- Needed: 500 a year, for 10 kV switchgear cubicles.
- Job: shields the low-voltage wires that climb through the cable room, and keeps them in place.
- Datum: the cubicle's front left corner on the floor; x right, y back, z up.
- It is fixed to the right side wall, inner face x 548.1, between the floor at z 70 and a shelf at z 1215.
- In front, hooks of the cable door reach back to y 10, and to y 11.3 as the door swings. Behind, from y 97, a steel bracket is welded to the same wall.
- Wires: a bundle of up to 18 mm. It enters near z 130 and leaves upward at x 530, y 50, through a grommet in the shelf. Sensor leads join at z 600. In one cubicle of five, supply wires also come up through a grommet in the floor at x 530, y 32. Both grommets stand 2 mm proud of their sheet.
- The bundle must be tied along its way, and must not be cut by edges.
- Load: the wires' weight. The duct must be earthed through the wall.

The wall can serve as the fourth side, so the duct is a folded channel of 1.9 mm steel, laser-cut and spot-welded to the wall, which also earths it.

It occupies y 14 to 72, 4 mm behind the hooks of the shut door. As the door swings they pass at 2.7 mm. With the front side at y 12 they would pass at only 0.7 mm, which the tolerances of folding, welding and hinges can use up. A foot turned back along the wall takes the welds and ends at y 93, 4 mm before the bracket. The front side simply butts on the wall. Inside there is 54 x 29 mm, ample for an 18 mm bundle. Top and bottom stop 3 mm short of shelf and floor and 1 mm short of the grommets, so the duct needs no fitting.

Two windows, 36 x 80 with 15 mm corner radii, let the wires in at z 130 and 600. Five pairs of 5 mm holes, 200 to 270 mm apart, take cable ties round the bundle inside. The welded duct is closed, so three more such windows, at z 400, 860 and 1090, let the fitter reach in, and each pair lies 20 mm above a window. With the first two windows alone, and the pairs evenly 230 mm apart, they would lie 50 to 510 mm from the nearest window, too far to lead a tie round the bundle.

All of it is cut in the flat and powder-coated after welding. The coat draws thin on sharp edges and doesn't guard the wires, so every window, tie hole and end is deburred on both faces before folding, and the five windows are lined after coating with push-on edge trim for 2 mm sheet, about 1 m in all.

The part in build123d (millimetres):

```python
"""Duct. It shields the secondary wires on their way up the cable room's right wall."""

from itertools import accumulate
from math import copysign, cos, radians, sin
from build123d import *

LEFT = (-1, 0, 0)
RIGHT = (1, 0, 0)
FRONT = (0, -1, 0)
BACK = (0, 1, 0)
UP = (0, 0, 1)
CUT = Mode.SUBTRACT


def polar(radius, angle, about=(0, 0)):
    return about[0] + radius * cos(radians(angle)), about[1] + radius * sin(radians(angle))


T = 1.9  # 2 mm sheet
THICK = 4.76
BAYS = "ABCDE"
METERING = "A"
FUSED = "DE"
WIDTH = 550
LENGTH = WIDTH * len(BAYS)
BAY_X = {bay: k * WIDTH for k, bay in enumerate(BAYS)}
FLOOR_Z = 70
RAIL_Z = 1215
WALL_Y = 100
DUCT_Y, DUCT_W, DUCT_D, DUCT_WINDOW_ZS = 14, 58, 30, (130, 600, 400, 860, 1090)  # wires enter by the first two; ties go in 20 above each
METER_W, INCOMER_W = 250, 450
FEEDER_W = (LENGTH - METER_W - INCOMER_W) / 4
SEAMS = list(accumulate((METER_W, INCOMER_W, *[FEEDER_W] * 4), initial=0))
PANEL_X = dict(zip(BAYS, SEAMS[1:]))
BREAKER_X = 305
HEATING_X = 342
SOCKET = (80, 1388)  # the switch spindle on its fascia
CENTRES = 90
SLANT = 60
SWITCH_AT = polar(CENTRES, SLANT + 180)
AXIS_X = SOCKET[0] - SWITCH_AT[0]
POLE_X = {bay: PANEL_X[bay] + AXIS_X - BAY_X[bay] for bay in BAYS}
POLE_PITCH, MIDDLE_POLE = 210, 460
POLES = [MIDDLE_POLE + k * POLE_PITCH for k in (-1, 0, 1)]
EARTH_X = -85
BAR_T = 7.94
BAR_X = 30
INSULATOR_Z = 670
INSULATOR_H = 130
CARRIER_X = BAR_X + BAR_T + INSULATOR_H
UPSTAND_X = 75
CLEAT_Z = 135
CT_Z = 225
RISER_X = 530
GROMMET_Y = 50
TIE_HOLE = 5
TIE_SPAN = 12
BUS_Z = 1824
TROUGH_Z = 1240
HEATER_TIE_Z = 1675


def ties(bay):
    """Where a cubicle's sheets have two holes for a cable tie: the middle, the way of the bundle and the way that the sheet faces."""
    x, side = POLE_X[bay], -1 if bay == METERING else 1
    wall = {"low": (RISER_X, 1295, UP), "middle": (RISER_X, 1590, UP), "high": (RISER_X, 1690, UP), "top": (RISER_X, 1755, UP),
            "sensor tie": (x + 90, 1650, RIGHT), "heater tie": (RISER_X - 60, HEATER_TIE_Z, RIGHT),
            "trough left": (x + 140, TROUGH_Z, RIGHT), "trough right": (470, TROUGH_Z, RIGHT),
            "bus left": (70, BUS_Z, RIGHT), "bus in": (BREAKER_X - 50, BUS_Z, RIGHT), "bus out": (BREAKER_X + 50, BUS_Z, RIGHT),
            "bus right": (490, BUS_Z, RIGHT)}
    if bay == METERING:
        wall |= {"trough left": (315, TROUGH_Z, RIGHT), "meter tie": (205, 1310, UP), "heater tie": (400, 1662, RIGHT),
                 "bus out": (HEATING_X + 35, BUS_Z, RIGHT)}
    floor = {f"floor {k}": ((x - 140 if bay == METERING else x + EARTH_X, y - 130, FLOOR_Z), BACK, UP) for k, y in enumerate(POLES, 1)}
    places = {"Front wall": {key: ((u, WALL_Y, z), along, FRONT) for key, (u, z, along) in wall.items()},
              "Floor": floor | {"floor front": ((450, 60, FLOOR_Z), RIGHT, UP)},
              "Duct": {f"duct {k}": ((WIDTH - DUCT_D - T / 2, GROMMET_Y, z + 60), UP, RIGHT) for k, z in enumerate(sorted(DUCT_WINDOW_ZS), 1)},
              "Carrier": {f"carrier {k}": ((x + side * (CARRIER_X + THICK), y - 65, INSULATOR_Z - 28), BACK, (side, 0, 0))
                          for k, y in enumerate(POLES, 1)},
              "Gland plate": {"upstand": ((x + UPSTAND_X, POLES[0] - 72, (CLEAT_Z + CT_Z) / 2 - 3), BACK, LEFT)}}
    return {piece: {key: Plane(*place) for key, place in listed.items()} for piece, listed in places.items()}


def pad(plane, u0, u1, v0, v1, radius, amount, mode=Mode.ADD, draft=0):
    """A rectangle with round corners, extruded."""
    with BuildSketch(plane) as outline:
        with Locations(((u0 + u1) / 2, (v0 + v1) / 2)):
            RectangleRounded(u1 - u0, v1 - v0, radius)
    extrude(outline.sketch, abs(amount), dir=plane.z_dir * copysign(1, amount), taper=draft, mode=mode)


def holes(places, diameter, reach=8):
    """Holes along each place's z axis, so far to both sides of it."""
    with Locations(*places):
        Cylinder(diameter / 2, 2 * reach, mode=CUT)


def tie_holes(piece, bay=FUSED[0], datum=Pos()):
    holes([datum.inverse() * tie.location * Pos(0, s * TIE_SPAN / 2) for tie in ties(bay)[piece].values() for s in (-1, 1)], TIE_HOLE)


def bent(plane, line, thickness, amount, radius=None):
    """A strip bent along its middle line. The inside radius is one thickness, unless it is given or follows a corner's place."""
    radii = [p[2] if len(p) > 2 else radius or thickness for p in line]
    line = [Vector(p[:2]) for p in line]
    ways = [(b - a).normalized() for a, b in zip(line, line[1:])]
    lefts = [Vector(-w.Y, w.X) for w in (ways[0], *ways, ways[-1])]
    mitres = [(a + b) * (thickness / 2 / (1 + a.dot(b))) for a, b in zip(lefts, lefts[1:])]
    sides = {s: [p + m * s for p, m in zip(line, mitres)] for s in (1, -1)}
    with BuildSketch(plane) as section:
        Polygon(*sides[-1], *sides[1][::-1], align=None)
        for k in range(1, len(line) - 1):
            for s in sides:
                inside = ways[k - 1].cross(ways[k]).Z * s > 0
                fillet(section.vertices().sort_by_distance(sides[s][k])[0], radii[k] + thickness * (not inside))
    extrude(section.sketch, amount, dir=plane.z_dir)


near, far, web, foot = DUCT_Y + T / 2, DUCT_Y + DUCT_W - T / 2, WIDTH - T - DUCT_D, WIDTH - 1.5 * T
with BuildPart() as duct:
    bent(Plane.XY.offset(FLOOR_Z + 3), [(WIDTH - T, near), (web, near), (web, far), (foot, far), (foot, far + 22)], T, RAIL_Z - FLOOR_Z - 6)
    for z in DUCT_WINDOW_ZS:  # lined with edge trim after coating
        pad(Plane.YZ.offset(web - T), near + 10, far - 10, z - 40, z + 40, 15, 2 * T, CUT)
    tie_holes("Duct")

result = duct.part
```
